In a robot's spring balancer, this rod joins the piston that compresses the springs to the ear that pulls on the arm.
- Piston: M36×2 thread right through its 21 mm, locked behind by an 18 mm thin nut.
- Ear: M36×2 thread, 48 mm deep, set with thread locker.
- Distance from the piston's face to the ear's face: 539 mm.
- Guide: a bronze bush, 60 mm bore and 120 mm long, with a wiper outside it. Nothing else guides the rod.
- Stroke: 200 mm, at every full swing of the arm.
- Pull: 21 kN at rest, 33 kN at full stroke.
- The outer end works in weld spatter and dust, and must not score the bush or the wiper.

We need 1,500 a year.

The surface decides this part more than the load does. It is turned from C45 bar, gun-drilled 16 mm right through its 625 mm, ground, and hard-chromed, so that spatter and grit don't mark it and the wiper runs on a smooth face. Stock hollow bar of this size has a bore of 32 mm or more, which would leave next to nothing of the studs.

The running length is 59.92 mm across, which leaves 0.08 mm in the bush, and 539 mm long between two shoulders. Piston and ear are screwed up against these shoulders, so the threads are preloaded and the length is exact.

The piston's stud is 42 mm long: 21 for the piston, 18 for the nut and 3 over. The ear's stud is 44 mm and stops short of the end of its thread.

Beside each shoulder a 4 mm relief, 33 mm across, lets the thread run out. With the 16 mm bore that is the weakest section: 33,000 / 654 = 50 MPa from the full pull. The preload comes on top. One as high as the pull keeps the shoulders shut, and even if both add up in full, that makes 66,000 / 654 = 101 MPa, a third of the 305 MPa at which normalised C45 yields.

The model, in CadQuery:

```python
"""Piston rod."""

import math
import cadquery as cq

SHOULDER = (320, 780)
SLIP = 0.04  # off the rod's radius
PIVOT = (-349, 638)
CRANK = 190
ROD_D, ROD_BORE, ROD_THREAD, ROD_STUD = 60, 16, 36, 44
PISTON_THICK = 21
PISTON_HOME = -161
EAR_NECK = 116
EAR_HOME = math.dist(SHOULDER, PIVOT) - CRANK
ROD_LENGTH = round(EAR_HOME - EAR_NECK - PISTON_HOME)

NUT = (55, 18)  # across flats, height: a thin nut M36x2, which locks the piston; the M36 nut of ISO 8675 has this size, but a pitch of 3
ROD_TAIL = -PISTON_THICK - NUT[1] - 3
PISTON_ROD = [
    (ROD_BORE / 2, ROD_TAIL),
    (ROD_THREAD / 2 - 1.5, ROD_TAIL),
    (ROD_THREAD / 2, ROD_TAIL + 1.5),
    (ROD_THREAD / 2, -4),
    (16.5, -4),
    (16.5, 0),
    (ROD_D / 2 - SLIP - 1, 0),
    (ROD_D / 2 - SLIP, 1),
    (ROD_D / 2 - SLIP, ROD_LENGTH - 1.5),
    (ROD_D / 2 - SLIP - 1.5, ROD_LENGTH),
    (16.5, ROD_LENGTH),
    (16.5, ROD_LENGTH + 4),
    (ROD_THREAD / 2, ROD_LENGTH + 4),
    (ROD_THREAD / 2, ROD_LENGTH + ROD_STUD - 1.5),
    (ROD_THREAD / 2 - 1.5, ROD_LENGTH + ROD_STUD),
    (ROD_BORE / 2, ROD_LENGTH + ROD_STUD),
]

result = (
    cq.Workplane("XZ")
    .polyline(PISTON_ROD)
    .close()
    .revolve(360, (0, 0, 0), (0, 1, 0))
)
```
